When this combat robot is upside down, its nose slides on the tops of its two disc hubs while they still turn at 1,510 rpm. Each needs a wearing part on top. It also clamps the hub's aluminium cap, which has a flat top of 46 mm and a 13.5 mm hole through a 5 mm roof, resting on the spindle's end. The spindle has an M12 thread 20 mm deep. Heights from the cap's top: the disc's upper face is 28 mm lower, with teeth reaching 233 mm from the axis, and the wheel axle is 132 mm lower and 454 mm behind, on 392 mm tyres. Inverted, the teeth must clear a steel floor by at least 5 mm. A hub carries 185 N at rest and 1.9 kN in a landing. Two yearly, plus whatever wears out.

Sliding on steel at speed calls for a hard face, so the part is 42CrMo4, turned, then hardened and blackened.

The top is a dome of 40 mm radius, 44 mm across and 9 mm high. Inverted, the robot tilts 7°, and the dome touches the floor only 40 × sin 7° = 5 mm from the spindle's axis. There it rubs at 0.8 m/s, and the drag torque is about 0.3 N m under the resting load and 1,900 × 0.3 × 0.005 = 3 N m in a landing. The two discs turn opposite ways, so on one of them this drag works to unscrew the button. Tightened to 30 N m, with thread-locking compound, it holds. A flat top would rub on its edge at 22 mm. The 9 mm height keeps the teeth about 8 mm off the floor.

Head and M12 stem are one piece, so the same part wears and clamps. The stem is 20 mm long: 5 mm passes the cap and 15 mm enters the spindle. A 0.6 mm fillet eases the corner under the head. Two 4 mm holes take a pin spanner, as a hexagon on the crown would be worn away.

The part in FreeCAD (millimetres):

```python
"""Wear button. z = 0 lies on the cap, which it clamps to the spindle."""

import math
import FreeCAD as App
import Part
from FreeCAD import Vector

SIDES = (-1, 1)  # the pin holes lie on opposite sides of the axis
BUTTON_D, BUTTON_H, BUTTON_R = 44, 9, 40  # hardened dome on each cap: upside down the robot rides on it, with the teeth 8 off the floor
BUTTON_THREAD = 12
BUTTON_STEM = 20
BUTTON_CHAMFER = 1
BUTTON_FILLET = 0.6
BUTTON_PIN_R, BUTTON_PIN_D = 15, 4  # two holes for a pin spanner

rim = Vector(BUTTON_D / 2, 0, BUTTON_H - BUTTON_R + math.sqrt(BUTTON_R ** 2 - BUTTON_D ** 2 / 4))
top = Vector(0, 0, BUTTON_H)
half = math.asin(BUTTON_D / 2 / BUTTON_R) / 2
dome_mid = Vector(BUTTON_R * math.sin(half), 0, BUTTON_H - BUTTON_R + BUTTON_R * math.cos(half))

# half section: stem with chamfered end, fillet under the head, domed head
r = BUTTON_THREAD / 2
fillet_start = Vector(r, 0, -BUTTON_FILLET)
fillet_mid = Vector(r + BUTTON_FILLET * (1 - math.sqrt(0.5)), 0, -BUTTON_FILLET * (1 - math.sqrt(0.5)))
fillet_end = Vector(r + BUTTON_FILLET, 0, 0)

stem = Part.makePolygon([
    top,
    Vector(0, 0, -BUTTON_STEM),
    Vector(r - BUTTON_CHAMFER, 0, -BUTTON_STEM),
    Vector(r, 0, -BUTTON_STEM + BUTTON_CHAMFER),
    fillet_start,
])
head = Part.makePolygon([fillet_end, Vector(BUTTON_D / 2, 0, 0), rim])
profile = Part.Wire(
    stem.Edges
    + [Part.Arc(fillet_start, fillet_mid, fillet_end).toShape()]
    + head.Edges
    + [Part.Arc(rim, dome_mid, top).toShape()]
)
button = Part.Face(profile).revolve(Vector(0, 0, 0), Vector(0, 0, 1), 360)

pins = [Part.makeCylinder(BUTTON_PIN_D / 2, BUTTON_H + 2, Vector(u * BUTTON_PIN_R, 0, -1)) for u in SIDES]
button = button.cut(pins)

result = button
Part.show(result)
```
